A carriage hangs on an upright web and rests on the deck through two small wheels. This part holds the one that must run well ahead of the body.
- Datum: the wheel's axis, 14 above the deck.
- Wheel: 28 across, 8 wide, on an inner race 8.9 wide with a 6 mm pin, 14 long.
- The body's flat end face is 80 behind the axis. On it a block with a square channel of 15.3 covers heights 76 to 120 above the axis, and an M5 screw presses into the channel.
- The wheel must be settable 40 higher and 30 lower, with the whole block still gripping.
- Load: 200 N up at the wheel.
- Spatter and grit on the deck. 300 a year.

The channel settles the section, a 15 mm square bar that slides with 0.3 play. It runs 152 above the wheel's axis, so with the wheel 30 lower it still fills the block. At the bottom it turns outward into a level foot, 7 to 22 above the axis, which leaves the upright free to rise by more than 40 before the bend meets the block.

200 N at 72.5 mm from the bar's centre gives 14.5 N m, or 26 MPa in the square section. That is low for 6061-T6, so no rib is needed.

The foot ends in a fork round the wheel: a 9 mm slot with cheeks of 3. Its lower edge stays 5 above the deck. The pin is pressed into a hole reamed before the slot is opened, because thin cheeks would spread under the reamer. Milled from plate in one outline, the arm has no joint to work loose.

The model, in build123d:

```python
"""Long guide arm."""

from build123d import *

DOWEL_GRIP = 0.02  # the pin's hole is reamed this much under size, for a press fit
GUIDE_BAR = 15
GUIDE_L = 152
LIMIT_PIN = 6
LIMIT_OUT = 17
OUTRIGGER, OUTRIGGER_Z = 80, (7, 22)  # the carriage holds welding torches out ahead of its body, and their hoses would else lift its rear wheel
FORK_W, FORK_R, FORK_H = 9, 9, 20
X = Vector(1, 0, 0)
Y = Vector(0, 1, 0)
STANDING = (Align.CENTER, Align.CENTER, Align.MIN)
CUT = Mode.SUBTRACT


def aimed(point, way):
    return Plane(point, z_dir=way).location


def boss(points, way, d, length, mode=Mode.ADD):
    with Locations(*[aimed(p, way) for p in points]):
        Cylinder(d / 2, length, align=STANDING, mode=mode)


def hole(points, way, d, depth, lead_in=0):
    boss(points, way, d, depth, CUT)
    if lead_in:
        with Locations(*[aimed(p, way) for p in points]):
            Cone(d / 2 + lead_in, d / 2, lead_in, align=STANDING, mode=CUT)


def slot(start, end, way, width, depth):
    start, end = Vector(start), Vector(end)
    with BuildSketch(Plane((start + end) / 2, x_dir=end - start, z_dir=way)) as outline:
        SlotCenterToCenter((end - start).length, width)
    extrude(outline.sketch, depth, dir=way, mode=CUT)


def prism(plane, corners, length, mode=Mode.ADD):
    """An extruded polygon; a corner (u, v, r) is rounded."""
    with BuildSketch(plane) as outline:
        Polygon(*[c[:2] for c in corners], align=None)
        for u, v, r in (c for c in corners if len(c) == 3):
            fillet(outline.vertices().sort_by_distance((u, v, 0))[0], r)
    extrude(outline.sketch, length, dir=plane.z_dir, mode=mode)


def guide_arm(outline):
    """A square bar, cranked outward to a fork round the limit wheel."""
    prism(Plane.YZ.offset(-GUIDE_BAR / 2), outline, GUIDE_BAR)
    slot((0, FORK_R, -2 * FORK_R), (0, FORK_R, FORK_H - FORK_W / 2), -Y, FORK_W, FORK_R + LIMIT_OUT)
    hole([(GUIDE_BAR / 2, 0, 0)], -X, LIMIT_PIN - DOWEL_GRIP, GUIDE_BAR, 0.3)


back, face, (low, high) = -OUTRIGGER, GUIDE_BAR - OUTRIGGER, OUTRIGGER_Z
with BuildPart() as arm:
    guide_arm([(back, GUIDE_L), (back, low, 8), (-LIMIT_OUT, low, 8.5), (1 - FORK_R, -FORK_R, 6), (FORK_R, -FORK_R, 8), (FORK_R, high, 3), (face, high, 8.5), (face, GUIDE_L)])

result = arm.part
```
